We need a hollow shaft that carries torque along a robot's forearm to the first bend of the wrist. Distances run rearward from that bend.

At the front a bevel pinion takes the shaft in a 35 mm bore, from a shoulder at 36 to 56, and drives by a 4 mm wide key, 7.4 long. At the rear a gear with the same bore and a key 8 long sits from 1,030 to 1,045. A 35 × 47 × 7 ball bearing supports the shaft from 1,023 to 1,030, and a 35 mm lip seal runs just ahead of it. Inside turns a second shaft of 25 mm, in bushes 32 outside and 20 long at each end. A 25 × 32 × 4 lip seal sits in the same bore, 0.5 ahead of the rear bush. Torque is 15 N m rated and 26 at peak. The bend turns 1.33 times slower than this shaft and may wind up by 0.2 degrees at rated torque. One per robot, 300 a year.

The bores of gears and bushes leave a wall of 1.5 mm between 35 and 32. The question is whether that is stiff enough over 1,009 mm. At 15 N m it twists by 15,000 × 1,009 / (80,000 × 49,400) = 0.0038 rad, or 0.22 degrees. At the bend that is 0.16, inside the limit. At peak the wall sees only about 10 MPa of shear, and the shorter key presses on its slot with 26,000 / 16.8 / (1.5 × 7.4) = 139 MPa. Plain S355 does, as drawn precision tube sawn to length.

The outside is ground, because gears, bearing and seal all sit on it. Most of it is 34.97 mm, so the bearing and the rear gear slide on. Only an 8 mm stretch at the bearing is 35.01, for a firm seat. Inside, just the last 25 mm at each end are ground to 32, for the bushes and the inner seal. The middle stays at 31.6, so there is no long bore to finish.

Each end has an open slot through the wall, 4 mm wide and 10 long with its round end. A keyway of normal depth isn't possible in 1.5 mm.

The model, in FreeCAD:

```python
"""Outer drive tube."""

import math
import FreeCAD as App
import Part
from FreeCAD import Vector

LEAD_IN = 0.5
SEAT = 0.01
SLIP = 0.03
WRIST_AHEAD = 1372
GEAR_FLOOR_X = -342
GEAR_Z = WRIST_AHEAD + GEAR_FLOOR_X
OUTER_D = 35
OUTER_WHEEL_Z = GEAR_Z + 3
TUBE_KEY_W, TUBE_KEY_L, TUBE_WALL, BUSH_L = 4, 8, 1.5, 20
PITCH_SEAT = 36


def drive_tube(outside, start, end, bearing_seat):
    """A tube that is ground outside, and inside at each end."""
    bore, seat = outside - 2 * TUBE_WALL, BUSH_L + 5
    r_slip, r_seat = (outside - SLIP) / 2, (outside + SEAT) / 2
    r_bore, r_core = bore / 2, (bore - 0.4) / 2
    # the lead-in leaves some of the end face between the two corners
    lead_in = min(LEAD_IN, math.floor(3 * (r_slip - r_bore)) / 10)
    section = [
        (r_bore + lead_in, start),
        (r_slip - lead_in, start),
        (r_slip, start + lead_in),
        (r_slip, bearing_seat[0]),
        (r_seat, bearing_seat[0]),
        (r_seat, bearing_seat[1]),
        (r_slip, bearing_seat[1]),
        (r_slip, end - lead_in),
        (r_slip - lead_in, end),
        (r_bore + lead_in, end),
        (r_bore, end - lead_in),
        (r_bore, end - seat),
        (r_core, end - seat),
        (r_core, start + seat),
        (r_bore, start + seat),
        (r_bore, start + lead_in),
    ]
    outline = Part.makePolygon([Vector(r, 0, z) for r, z in section + section[:1]])
    return Part.Face(outline).revolve(Vector(0, 0, 0), Vector(0, 0, 1), 360)


def end_slot(z, inward, length):
    """A keyslot through the +x wall of a tube: the end where it starts, its way from there along z, and its length."""
    r = TUBE_KEY_W / 2
    outer, centre = z - inward * TUBE_KEY_W, z + inward * length
    sides = Part.makePolygon([
        Vector(0, -r, centre),
        Vector(0, -r, outer),
        Vector(0, r, outer),
        Vector(0, r, centre),
    ])
    rounded = Part.Arc(Vector(0, r, centre), Vector(0, 0, centre + inward * r), Vector(0, -r, centre))
    outline = Part.Wire(sides.Edges + [rounded.toShape()])
    return Part.Face(outline).extrude(Vector(OUTER_D, 0, 0))


start, end = PITCH_SEAT, OUTER_WHEEL_Z + 12
tube = drive_tube(OUTER_D, start, end, (GEAR_Z - 8, GEAR_Z))
slots = [end_slot(start, 1, TUBE_KEY_L), end_slot(end, -1, TUBE_KEY_L)]

result = tube
for slot in slots:
    result = result.cut(slot)

Part.show(result)
```
